- Holds a winch's gear motor in line with the drum shaft, at the ends of four pillars. 20 a year.
- Datum: the output shaft's axis.
- Gearbox: face 72 mm wide and 90 mm high; centring boss 26 mm across and 4 mm high; four M5 threads, 10 mm deep, on a 42 mm square; 12 mm shaft through the middle.
- Pillars: 15.9 mm across with M6 threads, at ±48 mm sideways and ±30 mm in height.
- Load: 12 N m when the clutch slips, and 1.5 kg of overhung motor.
- Damp air inside a tower on a lake.

The slip torque is small at these radii: 12/(4 × 0.0297) = 101 N at each motor screw and 53 N at each pillar. A flat plate is enough, and what matters is that its holes agree. I cut it by laser from 4.76 mm 5052-H32.

The thickness swallows the gearbox's 4 mm boss, so the boss doesn't stand out toward the coupling. The centre hole is 26.2 mm, and the boss, not the screws, centres the motor. A 12 mm M5 screw reaches 7 mm into the gearbox.

The outline is 120 by 84 mm, which leaves 12 mm round each pillar's axis and covers the pillar's end. The pillar screws go in from the gearbox's side, and their heads clear its 72 mm body by 7 mm, so the motor can stay on while the plate comes off.

The model, in build123d:

```python
"""Motor plate."""

from build123d import *

T_PLATE = 4.76
CLEAR = {3: 3.4, 4: 4.5, 5: 5.5, 6: 6.6, 8: 9, 10: 11, 12: 12.3, 16: 16.3, 20: 20.3, 32: 32.3}  # clearance holes
PILLAR_AT = (48, 30)
MOTOR_BOSS_D = 26
MOTOR_SCREWS = 42


def pillar_places():
    return [(su * PILLAR_AT[0], sv * PILLAR_AT[1]) for su, sv in ((1, 1), (-1, -1), (1, -1), (-1, 1))]


with BuildPart() as plate:
    with BuildSketch():
        RectangleRounded(2 * PILLAR_AT[0] + 24, 2 * PILLAR_AT[1] + 24, 12)
        Circle(MOTOR_BOSS_D / 2 + 0.1, mode=Mode.SUBTRACT)
        with Locations(*pillar_places()):
            Circle(CLEAR[6] / 2, mode=Mode.SUBTRACT)
        with GridLocations(MOTOR_SCREWS, MOTOR_SCREWS, 2, 2):
            Circle(CLEAR[5] / 2, mode=Mode.SUBTRACT)
    extrude(amount=T_PLATE)

result = plate.part
```
